A spraying drone's folding boom is a 16 mm tube, and a soft hose of 8 mm outside runs beneath it to the nozzle at its end. This part carries the hose at two places, 90 and 452 mm from the boom's hinge. From the tube's axis, the nozzle's inlet lies 26 mm below, and its mouth is 493 mm from the hinge. The hose must be free to slide a little as the boom folds, but must not flap in the downwash. The part carries only the hose and its liquid, in pesticide mist, and must come off the tube without tools when a hose is changed. Each craft has four, so 400 are needed a year.

The load is tiny, so the design is about springing on and staying put. PA12 bends without cracking, and the clip is sintered from powder with no tool.

Its upper ring is 1.5 mm thick and 15.6 mm inside, 0.4 mm less than the tube, so it grips. The ring is open at the top by 14 mm. The jaws spread by 2 mm to pass the tube, then close above its middle, and a pull downward frees them again.

The hose runs through a closed eye of 8.8 mm, loose enough to slide and impossible to shake out. The eye's centre is 19 mm below the tube's axis, which brings the hose within 7 mm of the inlet's height before its last short bend.

A web of 1.5 mm joins ring and eye. The clip is 16 mm long, which keeps it square on the tube.

The model, in FreeCAD:

```python
"""Hose clip. Snaps on the boom from below; the hose is threaded through its eye."""

import math

import FreeCAD as App
import Part
from FreeCAD import Vector

HOSE_D = 8
BOOM_D = 16
HOSE_CLIP_L = 16
HOSE_DROP = 19
HOSE_CLIP_T = 1.5
HOSE_CLIP_GRIP = 0.4

eye = HOSE_D / 2 + 0.4
eye_outer = eye + HOSE_CLIP_T
bore = (BOOM_D - HOSE_CLIP_GRIP) / 2
outer = bore + HOSE_CLIP_T
mouth = (BOOM_D - 2) / 2
web = HOSE_CLIP_T / 2

# Heights where the mouth and the web meet the circles
mouth_in = math.sqrt(bore**2 - mouth**2)
mouth_out = math.sqrt(outer**2 - mouth**2)
web_top = -math.sqrt(outer**2 - web**2)
web_bottom = -HOSE_DROP + math.sqrt(eye_outer**2 - web**2)


def pt(x, z):
    return Vector(x, -HOSE_CLIP_L / 2, z)


profile = Part.Wire([
    Part.Arc(pt(-mouth, mouth_in), pt(0, -bore), pt(mouth, mouth_in)).toShape(),
    Part.LineSegment(pt(mouth, mouth_in), pt(mouth, mouth_out)).toShape(),
    Part.Arc(pt(mouth, mouth_out), pt(outer, 0), pt(web, web_top)).toShape(),
    Part.LineSegment(pt(web, web_top), pt(web, web_bottom)).toShape(),
    Part.Arc(pt(web, web_bottom), pt(0, -HOSE_DROP - eye_outer), pt(-web, web_bottom)).toShape(),
    Part.LineSegment(pt(-web, web_bottom), pt(-web, web_top)).toShape(),
    Part.Arc(pt(-web, web_top), pt(-outer, 0), pt(-mouth, mouth_out)).toShape(),
    Part.LineSegment(pt(-mouth, mouth_out), pt(-mouth, mouth_in)).toShape(),
])
clip = Part.Face(profile).extrude(Vector(0, HOSE_CLIP_L, 0))
clip = clip.cut(Part.makeCylinder(eye, HOSE_CLIP_L, pt(0, -HOSE_DROP), Vector(0, 1, 0)))

result = clip
Part.show(result)
```
